Design the inboard anchor for one wheel's suspension. Datum: wheel axle level on the keel plate's outer face; x along the robot, y up, z outboard.

The keel plate has M5 threads at (±42, 3.5) and (±20, 60), and 6 mm pin holes at (±42, 50). Two arms swing on axes along x, at y = −23 and y = 30, both at z = 11. Their cheeks stand 105 mm apart inside and carry 8 mm bushes with 1 mm flanges on the inner faces. The pivots are shoulder screws: 8 mm shoulder 16 mm long, M6 thread 11 mm long.

A 60 mm square motor passes through along z, centred at y = 0. It rises 15 mm and drops 5 mm with the wheel. Each pivot may be pulled or pushed with 1,000 N along z.

The arms' webs begin at z = 26. Yearly need: 400.

Four pivots must stay in line round a moving motor, so I mill one fork from 6061-T6. It is 102 mm wide, which leaves 1.5 mm at each arm cheek for the bush flange, and 20 mm thick.

The window is 66 mm wide, 3 mm clear on each side of the motor. Its top is at y = 52, and the motor reaches 45 at full bump. Below it is open, because the motor drops to −35, past the fork's feet at −34.

The cheeks are 18 mm wide. Half of each pivot's shoulder sits in a bored seat 8 mm deep; the other 10 mm hold the M6 thread, whose end reaches 1 mm into the window. The load acts 4 mm outside the cheek, so the shoulder bends with 1,000 × 4 = 4 N m, or 80 MPa, and the seat takes this rather than the thread.

Two pins, pressed into blind holes in the back, set the fork's position. One is round; the other is a diamond pin that gives way along x, since two round ones would jam with their holes' spacing a few hundredths off. Four M5 screws clamp it. The side bores cost extra set-ups.

CAD program (build123d, mm):

```python
"""Pivot bracket."""

import math
from functools import cache
from build123d import *

KEEL_IN = 135
KEEL_T = 12
KEEL_OUT = KEEL_IN + KEEL_T
WHEEL_R = 76
PIVOT_X = 158
PIVOT_ZS = (53, 106)
PIVOT_D = 8
PIVOT_PILOT = 8
FORK_W, FORK_IN, FORK_R, FORK_BELOW = 102, 66, 10, 34
BRACKET_T, BRACKET_ABOVE, WINDOW_ABOVE = 20, 68, 52
BRACKET_HOLES, BRACKET_PINS = [(-42, 3.5), (42, 3.5), (-20, 60), (20, 60)], [(-42, 50), (42, 50)]
CARRIER_R = 4
PITCH = {4: 0.7, 5: 0.8, 6: 1, 8: 1.25, 10: 1.5, 12: 1.75, 16: 1.5}
CLEAR = {4: 4.5, 5: 5.5, 6: 6.6, 8: 9}
LARGE_PIN = (6, 16)
PIN_FIT = 0.02
PIN_ROOM = 0.5  # beyond a pin's end in a blind hole
RUN_OUT = 3  # pitches of drilled hole under a blind thread
LEAD_IN = 0.5
DOWN = (0, 0, -1)
UNDER_TOP = (Align.CENTER, Align.CENTER, Align.MAX)


def tan(angle):
    return math.tan(math.radians(angle))


def facing(way, points):
    """Places at the points, with z along the way out of the material."""
    return [Plane(origin=point, z_dir=way).location for point in points]


def level(points, z):
    return [(x, y, z) for x, y in points]


def downs(points, z):
    return facing(DOWN, level(points, z))


def drilled(places, diameter, depth):
    with Locations(*places):
        Hole(diameter / 2, depth)


def tapped(places, size, depth):
    """Blind threads, with the tap drill's run-out and point."""
    core, deep = (size - PITCH[size]) / 2, depth + RUN_OUT * PITCH[size]
    with Locations(*places):
        Hole(size / 2, depth)
        Hole(core, deep)
        with Locations((0, 0, -deep)):
            Cone(0, core, core / tan(59), align=UNDER_TOP, mode=Mode.SUBTRACT)


def blind(places, diameter, depth):
    """Holes that end in the drill's point."""
    with Locations(*places):
        Hole(diameter / 2, depth)
        with Locations((0, 0, -depth)):
            Cone(0, diameter / 2, diameter / 2 / tan(59), align=UNDER_TOP, mode=Mode.SUBTRACT)


def pin_hole(pin, pressed, inside=None):
    """Diameter and depth of a blind reamed hole for a pin, which lies half inside; between two such holes it cannot work its way out."""
    return pin[0] + (-PIN_FIT if pressed else PIN_FIT), (inside or pin[1] / 2) + PIN_ROOM


def pivots(z):
    """Both ends of the upper and lower pivot, on a fork whose z points outboard."""
    return [place for height in PIVOT_ZS for side in (1, -1) for place in facing((side, 0, 0), [(side * FORK_W / 2, height - WHEEL_R, z)])]


BRACKET_PIVOT = PIVOT_X - KEEL_OUT


def fork_window(top):
    """The room for the drive between a fork's cheeks; it is open below."""
    with BuildSketch() as window:
        with Locations((0, top)):
            RectangleRounded(FORK_IN, top + FORK_BELOW + 2 * FORK_R, FORK_R, align=(Align.CENTER, Align.MAX))
    return window.sketch


def fork_outline(top):
    with BuildSketch() as outline:
        with Locations((0, top)):
            RectangleRounded(FORK_W, top + FORK_BELOW, CARRIER_R, align=(Align.CENTER, Align.MAX))
    return outline.sketch


PIVOT_THREAD = PIVOT_PILOT + 18


def pivot_seats(z):
    """Each pivot's shoulder sits in a bored seat, which takes its bending; the thread behind only holds it in."""
    tapped(pivots(z), 6, PIVOT_THREAD)
    with Locations(*pivots(z)):
        CounterSinkHole(PIVOT_D / 2, PIVOT_D / 2 + LEAD_IN, PIVOT_PILOT, 90)


@cache
def make_pivot_bracket():
    with BuildPart() as bracket:
        extrude(fork_outline(BRACKET_ABOVE), amount=BRACKET_T)
        extrude(fork_window(WINDOW_ABOVE), amount=BRACKET_T, mode=Mode.SUBTRACT)
        drilled(BRACKET_HOLES, CLEAR[5], BRACKET_T)
        blind(downs(BRACKET_PINS, 0), *pin_hole(LARGE_PIN, True))
        pivot_seats(BRACKET_PIVOT)
    return bracket.part


result = make_pivot_bracket()
```
